Each front corner of a 1,500 kg warehouse robot stands on a swivel caster, and this part carries that caster in the welded steel frame. Take the swivel axis as datum, x outward and y along the robot. Two upright steel cross walls, each 10 mm thick, face each other at y = ±80. The caster's 80 x 100 mm top plate bolts up from below with four M8 screws on 60 (x) by 80 (y).

The wheels run 32 mm off the swivel axis. The worst load is 6.6 kN upward, when braking with the load off centre.

Inboard, a plate of the moving lift deck comes down at x = -78. Outboard, the side skin lies at x = +42. The floor may be wet and the store as cold as -25 °C. We need 600 a year.

The seat is a short bridge between two walls, loaded in its middle, so a flat plate does it. I laser-cut it from 12 mm S355 and drill it.

The worst case has the wheels trailing toward one wall. The bolt row on that side then takes 5.9 kN and the other 0.7, and the nearer wall carries 4.6 kN. At 40 mm from the wall that bends the plate with 185 N m. Across two 9 mm holes, 94 mm of width remain: 185,000/(94 x 12²/6) = 82 MPa, well inside the steel's 355.

The plate runs from x = -72 to +40, which leaves 6 mm to the moving deck plate and 2 mm to the skin. A 40 mm tab at each end enters a slot in the wall, so the seat sets its own height and position before welding, and the load doesn't hang on the weld alone. The tabs stop 0.5 mm short of the wall's far face, which stays flat.

The model, in FreeCAD:

```python
"""Front caster seat. About the caster's swivel axis."""

from math import copysign

import FreeCAD as App
import Part
from FreeCAD import Vector

WALL_T = 10
PAD_T = 12
TAB_SHORT = 0.5
SEAT_TAB_L = 40
CASTER_X = 294
CASTER_SWING = 80
CASTER_PLATE = (80, 100)
CASTER_PITCH = (60, 80)
WEB_X = 212


def holes(points, d, depth):
    """Holes that go down from the top of the pad."""
    return [Part.makeCylinder(d / 2, depth, Vector(x, y, PAD_T / 2 - depth)) for x, y in points]


def corners_of(width, length, x=0, y=0):
    return [(x + i * width / 2, y + j * length / 2) for i, j in ((-1, -1), (1, -1), (1, 1), (-1, 1))]


def window(x0, y0, x1, y1, r, t):
    """A plate with rounded corners, centred on z = 0."""
    plate = Part.makeBox(x1 - x0, y1 - y0, t, Vector(x0, y0, -t / 2))
    upright = [e for e in plate.Edges if e.BoundBox.XLength < 0.01 and e.BoundBox.YLength < 0.01]
    return plate.makeFillet(r, upright)


def tabs(places, edge, reach, t, length):
    """Tabs on a level edge of a flat; they end just short of the far side of a plate that is reach thick."""
    reach -= copysign(TAB_SHORT, reach)
    y = min(edge, edge + reach)
    return [Part.makeBox(length, abs(reach), t, Vector(u - length / 2, y, -t / 2)) for u in places]


part = window(WEB_X + 10 - CASTER_X, -CASTER_SWING, CASTER_PLATE[0] / 2, CASTER_SWING, 3, PAD_T)
for e in (1, -1):
    part = part.fuse(tabs([0], e * CASTER_SWING, e * WALL_T, PAD_T, SEAT_TAB_L))
part = part.removeSplitter()
part = part.cut(holes(corners_of(*CASTER_PITCH), 9, PAD_T))

result = part
Part.show(result)
```
